- Fills the light slot in a carrier's front cover and spreads the light of an LED bar behind it.
- Slot: 166 x 14 mm in 1.5 mm steel sheet, upper corners R11, lower corners R2. Its centre is the datum.
- The LED bar, 170 x 16 mm and centred 2 mm above the datum, is held against the part's back, 5 mm behind the cover's outer face.
- Side walls of the bar's holder stand 92.5 mm left and right of the datum.
- A sensor's nut behind the cover reaches up to 9.2 mm below the datum.
- It must not fall out forwards, and should end flush with the cover.
- Indoors; no load but a finger's push. 100 a year.

Single LEDs should not show through, so the window is opal acrylic. It is milled from 5 mm sheet, which just fills the space between the cover's outer face and the LED bar.

The front 1.5 mm is a raised field that fills the slot flush, with 0.2 mm of play all round. Behind it a 3.5 mm flange, 180 x 18 mm, is too large to pass the slot. The bar presses on its back, so the window needs no screws or glue.

The flange reaches 7 mm past the slot at the ends, where there is room, but only 2 mm above and below: at 9 mm from the centre it just clears the sensor's nut. The slot's unequal corners also show which way up the window goes.

The part in FreeCAD (millimetres):

```python
"""Light window. Its flange lies behind the fascia, below z = 0."""

import FreeCAD as App
import Part
from FreeCAD import Vector

SKIN = 1.5  # sheet of covers and brackets, and its inside bend radius
LIGHT_SLOT = (166, 14)
WINDOW_T, WINDOW_RIM = 5, (7, 2)


def upright_edges(shape):
    return [e for e in shape.Edges if e.BoundBox.ZLength > 1]


def light_slot(height, play=0):
    length, width = LIGHT_SLOT[0] - 2 * play, LIGHT_SLOT[1] - 2 * play
    slot = Part.makeBox(length, width, height, Vector(-length / 2, -width / 2, 0))
    slot = slot.makeFillet(2 - play, [e for e in upright_edges(slot) if e.CenterOfMass.y < 0])
    return slot.makeFillet(11 - play, [e for e in upright_edges(slot) if e.CenterOfMass.y > 0])


length = LIGHT_SLOT[0] + 2 * WINDOW_RIM[0]
width = LIGHT_SLOT[1] + 2 * WINDOW_RIM[1]
flange_t = WINDOW_T - SKIN
window = Part.makeBox(length, width, flange_t, Vector(-length / 2, -width / 2, -flange_t))
window = window.makeFillet(2, upright_edges(window))
window = window.fuse(light_slot(SKIN, play=0.2)).removeSplitter()

result = window
Part.show(result)
```
